Two arms of a hair straightener turn on one pin, and their tips, 227 mm away, must stay in line sideways within 1.5 mm. Side play between the ears already uses 0.24 mm of that.

Along the axis, measured from the middle of the iron:
- inner lugs, on one arm: 6.34 to 8.66 mm on both sides;
- outer ears, on the other arm: 8.9 to 10.4 mm on both sides;
- all four bores reamed to 4.50 mm.

Outside each outer ear is a well with 11 mm of clear diameter and 2.2 mm of depth, under a cap whose hollow adds 0.5 mm over the middle 8 mm. An M3 x 6 screw with a 0.5 mm washer enters from one side. However tight it is, the arms must turn freely, and the pin must be held from the other side while it is tightened.

Load: 40 N across the pin. Temperature: warm to the touch. Quantity: 50,000 a year.

Fit decides this part, not strength. The tip moves by play x (1/20.8 + 1/17.3) x 227. With 0.03 mm of play that is 0.7 mm; with 0.1 mm it would be 2.4 mm. So the shank is turned to 4.47 mm. Free-cutting brass C360 holds that size, taps cleanly and runs well in plastic.

The shank is 20.9 mm long and the ears' seats are 20.8 mm apart. The washer therefore seats on the barrel's end and leaves 0.1 mm, so the screw can't pinch the ears.

The M3 thread is 7 mm deep, more than the 5.5 mm that the screw reaches, and the drilled hole goes on to 9.5 mm to give the tap room. The wall outside the thread is 0.7 mm. At 40 N the bending stress there is only some 6 MPa.

A head of 7.5 x 1.8 mm fits the well, and a slot 1.5 mm wide and 1 mm deep takes a screwdriver. A 0.3 mm chamfer leads the barrel through four bores.

The model, in CadQuery:

```python
"""Pivot barrel. Along z, from under its head; a screwdriver holds it by the slot."""

import cadquery as cq

EAR_FLOOR = 10.4
PIVOT_BORE, PIVOT_PLAY = 4.5, 0.03
BARREL_D, BARREL_HEAD, BARREL_SLOT, BARREL_THREAD, BARREL_HOLE = PIVOT_BORE - PIVOT_PLAY, (7.5, 1.8), (1.5, 1), 7, 9.5
BARREL_L = 2 * EAR_FLOOR + 0.1

head, r = BARREL_HEAD[0] / 2, BARREL_D / 2
barrel = (
    cq.Workplane("XZ")
    .polyline([
        (0, -BARREL_HEAD[1]), (head, -BARREL_HEAD[1]), (head, 0), (r, 0), (r, BARREL_L - 0.3), (r - 0.3, BARREL_L),
        (1.5, BARREL_L), (1.5, BARREL_L - BARREL_THREAD), (1.25, BARREL_L - BARREL_THREAD),
        (1.25, BARREL_L - BARREL_HOLE), (0, BARREL_L - BARREL_HOLE - 0.75),
    ])
    .close()
    .revolve(360, (0, 0, 0), (0, 1, 0))
)
slot = (
    cq.Workplane("XY", origin=(0, 0, -BARREL_HEAD[1]))
    .rect(2 * BARREL_HEAD[0], BARREL_SLOT[0])
    .extrude(BARREL_SLOT[1])
)

result = barrel.cut(slot)
```
